A motor's encoder reaches slightly through the front of a pipetting head and needs a closed cap, 300 a year.

Take the inner face of the front cover as zero depth, outward positive, and the middle of the cover's opening as x = 0, height 0. The cover is 1.5 thick and its opening is 42.6 wide and 48.6 high. Behind it, at depth -1.5, lies the frame, with M3 threads at x = ±26, height 0. The frame is open between x = ±22.5.

The encoder is 30 wide with 4 mm corner chamfers and ends at depth 2.4, between heights 2 and 20. It can be turned 10° each way about an upright axis at depth -23.6. Its plug and cable loop hang down to -20. Nothing may stand more than 12 mm proud of the cover. The cap gets knocked when the head is carried, and wiped with alcohol. It should come off together with the cover.

I print it in PA12: tough enough for knocks, and a mould would not pay at 300 a year.

The body is 42 x 48, 0.3 mm inside the opening all round. Its front is an arc of 29 mm radius that starts level with the cover at both sides and rises 9 mm in the middle. An arc sheds knocks better than a box and puts the depth where the encoder needs it. With 1.5 mm walls there are about 4 mm left in front of the encoder's corners, enough for its 10° of turn. Inside it is 45 high, which clears encoder, plug and cable loop.

Two ears, 48 high like the body and 1.5 thick, reach out to ±30.5 behind the cover. They fill the gap to the frame exactly, so the cover's own M3 screws pass through them and clamp them. The hood needs no screws of its own and is free once the cover is off.

The ears run the body's full height because of the knocks. The body has only the frame's opening behind it, so a knock on its lower edge, 24 mm below the screws, twists the ears. Ears 10 high would be enough for the screws, but at 45 MPa for PA12 two sections of 10 x 1.5 take only about 2 x 180 N mm, so 15 N there would bend them for good. At 48 high they are about five times as strong and take some 75 N. There is room for that behind the cover. Above height 4.5 the frame is cut back for cables as far as x = ±28, but the ears reach past that and still bear on it.

The part in CadQuery (millimetres):

```python
"""Hood. Room for the encoder and its plug; its origin lies on the cover's inner face."""

import math

import cadquery as cq


def pair(x, y):
    """A place and its mirror image across the head's middle."""
    return [(x, y), (-x, y)]


CLEARANCE = {2.5: 2.9, 3: 3.4, 4: 4.5}
SHEET = 1.5
HOOD_W, HOOD_L, HOOD_H, HOOD_RISE, HOOD_WALL = 42, 48, 54, 9, 1.5
HOOD_SCREWS = pair(26, HOOD_H)
HOOD_EAR_X, HOOD_EAR_L, HOOD_EAR_R = 30.5, HOOD_L, 2.5  # as high as the body: short ears twist when its edge is knocked

crown = (HOOD_W ** 2 / 4 + HOOD_RISE ** 2) / (2 * HOOD_RISE)


def vault(wall):
    """The arched body, drawn in by a wall's thickness."""
    x, r = HOOD_W / 2 - wall, crown - wall
    centre = SHEET + HOOD_RISE - crown
    spring = centre + math.sqrt(r ** 2 - x ** 2)
    return (
        cq.Workplane("XY")
        .moveTo(-x, 0)
        .lineTo(x, 0)
        .lineTo(x, spring)
        .threePointArc((0, centre + r), (-x, spring))
        .close()
        .extrude(HOOD_L / 2 - wall, both=True)
    )


ears = (
    cq.Sketch()
    .rect(2 * HOOD_EAR_X, HOOD_EAR_L)
    .vertices()
    .fillet(HOOD_EAR_R)
    .reset()
    .rect(HOOD_W - 2 * HOOD_WALL, HOOD_L, mode="s")
    .push([(x, 0) for x, _ in HOOD_SCREWS])
    .circle(CLEARANCE[3] / 2, mode="s")
    .reset()
)

hood = vault(0).cut(vault(HOOD_WALL))
hood = hood.union(cq.Workplane("XZ").placeSketch(ears).extrude(SHEET))

result = hood
```
